The cloth pockets of a camping chair are pulled over the ends of steel tubes, and a bare sawn edge would soon cut through them. This piece closes such an end.

- Tube: 16 mm outside, 14 mm bore, sawn square.
- Measured from the tube's end, the tail of a blind rivet stands in the bore from 13 mm inward.
- The pocket's cloth is drawn over the closed end and rubs on it whenever the chair is folded.
- It is pushed in by hand or with a light press, and must stay in while the cloth is pulled on, with tubes whose bore varies a little.
- Rain, sun and frost.
- Needed: 800,000 a year, four to a chair.

I want a plug that forgives a rough bore, so it is moulded in LDPE, which is soft and stays flexible in frost. The head is as wide as the tube and 3 mm high, with a 2 mm radius on its edge for the cloth to slide over.

The plug has an 11.6 mm core with three thin ribs, 14.8 mm across. They are 0.8 mm larger than the bore, and as the core leaves 1.2 mm of space all round, they can fold back on the way in and then resist being drawn out. A solid plug with that much interference would be far harder to press home.

The plug is 11 mm long and so ends 2 mm short of the rivet's tail. It is hollow, with a core wall of 1.2 mm, which saves material and keeps the thickness even. The ribs are undercuts, so two slides form the plug.

The model, in OpenSCAD:

```openscad
// Cap.

$fn = 96;

TUBE = 16;
TUBE_WALL = 1;
// ribbed plug for 16 x 1 tube
CAP_HEAD = 3;
CAP_R = 2;
CAP_PLUG = 11;
CAP_CORE = 11.6;
CAP_WALL = 1.2;
// the ribs are RIB_GRIP wider than the bore, and fold back in it
RIBS = 3;
RIB_T = 0.8;
RIB_PITCH = 3;
RIB_GRIP = 0.8;

BORE_TAPER = 1; // degrees per side
eps = 0.01;

module head() {
    rotate_extrude()
        polygon(concat(
            [[0, 0], [TUBE / 2, 0]],
            [for (i = [0 : $fn / 4])
                let (a = i * 360 / $fn)
                [TUBE / 2 - CAP_R + CAP_R * cos(a), CAP_HEAD - CAP_R + CAP_R * sin(a)]],
            [[0, CAP_HEAD]]
        ));
}

module plug() {
    // the core runs up into the head
    translate([0, 0, -CAP_PLUG])
        cylinder(h = CAP_PLUG + CAP_HEAD / 2, d = CAP_CORE);
    for (n = [1 : RIBS])
        translate([0, 0, -RIB_PITCH * n - RIB_T])
            cylinder(h = RIB_T, r = TUBE / 2 - TUBE_WALL + RIB_GRIP / 2);
}

module bore() {
    depth = CAP_PLUG + CAP_HEAD / 2;
    r = CAP_CORE / 2 - CAP_WALL;
    translate([0, 0, -CAP_PLUG - eps])
        cylinder(
            h = depth + eps,
            r1 = r + eps * tan(BORE_TAPER),
            r2 = r - depth * tan(BORE_TAPER)
        );
}

difference() {
    union() {
        head();
        plug();
    }
    bore();
}
```
